A cantilever arm hangs under a travelling saddle, and a gap of 25 mm between them must be filled by a solid seat. The arm is a 120 mm wide slotted profile with T-slots 40 mm to each side of its centre line. The saddle is 440 mm long and has M8 clearance holes over those slots, at 120 and 150 mm before and behind the beam's centre. Through this joint go about 115 kg and an overhang moment of 0.9 kN m along the arm, which varies by about a fifth as the lift starts and stops. The seat travels with the arm in a dry, dusty hall. Yearly need: 30.

The seat has to be stiff in compression, flat on both faces and light, so it is a 25 mm block of 6061, milled from plate.

It is as wide as the arm, 120 mm, so the profile's outer walls are supported as well as its slots. Its 340 mm length carries it 20 mm past the outermost screws, and the edge that takes the overhang's pressure lies outside the screw pattern.

Eight 9 mm holes let the saddle's M8 screws pass straight through into the slots, so the seat needs no fixing of its own. If the screws share the moment in proportion to their distance, the outer ones take 900 / 0.984 = 915 N each, plus 141 N of weight. That is light work for M8.

The corners have a 5 mm radius.

CAD program (build123d, mm):

```python
"""Riser."""

from types import SimpleNamespace as Sizes
from build123d import *

RAIL_25 = Sizes(w=23, h=22, waist=16.6, pitch=60, screw=6, hole=7, head=11, sink=9, top=40, gap=5.5, bw=48, bl=84, steel=58, bx=35, by=35, deep=8, l=2030)
SLOT = Sizes(module=40, mouth=8, lip=4.5, wide=18, side=9, deep=13, floor=10, core=6.8, corner=4, thread=24)  # 40 series, slot 8
BEAM = Sizes(w=40, h=120, l=2160, x=145, z=2405, cap=4)
BEAM_LOW = BEAM.z - BEAM.h / 2
ARM = Sizes(w=120, h=120, l=1610, x=-205, y=500, z=2200)
ARM_TOP = ARM.z + ARM.h / 2
SADDLE = Sizes(rear=-260, front=180, w=246, t=20, r=10, dy=180, sink=7, buffers=132, top=BEAM_LOW - RAIL_25.top, xs=(-150, -120, 120, 150))
RISER = Sizes(l=340, t=SADDLE.top - SADDLE.t - ARM_TOP, r=5)
CLEAR = {4: 4.5, 5: 5.5, 6: 6.6, 8: 9, 10: 11, 12: 13.5, 16: 17.5}
X, Y, Z = Vector(1, 0, 0), Vector(0, 1, 0), Vector(0, 0, 1)
UNDER = (Align.CENTER, Align.CENTER, Align.MAX)


def at(x=0, y=0, z=0, up=Z, along=None):
    """A place whose z points `up` and whose x points `along`."""
    return Plane((x, y, z), x_dir=along or (Y if abs(up.X) == 1 else X), z_dir=up).location


ARM_SCREWS = [(x, s * SLOT.module) for x in SADDLE.xs for s in (-1, 1)]


def holes(face, points, d, depth):
    with Locations([face * Pos(x, y) for x, y in points]):
        Cylinder(d / 2, depth, align=UNDER, mode=Mode.SUBTRACT)


with BuildPart() as riser:
    with BuildSketch():
        RectangleRounded(RISER.l, ARM.w, RISER.r)
    extrude(amount=RISER.t)
    holes(at(z=RISER.t), ARM_SCREWS, CLEAR[8], RISER.t)

result = riser.part
```
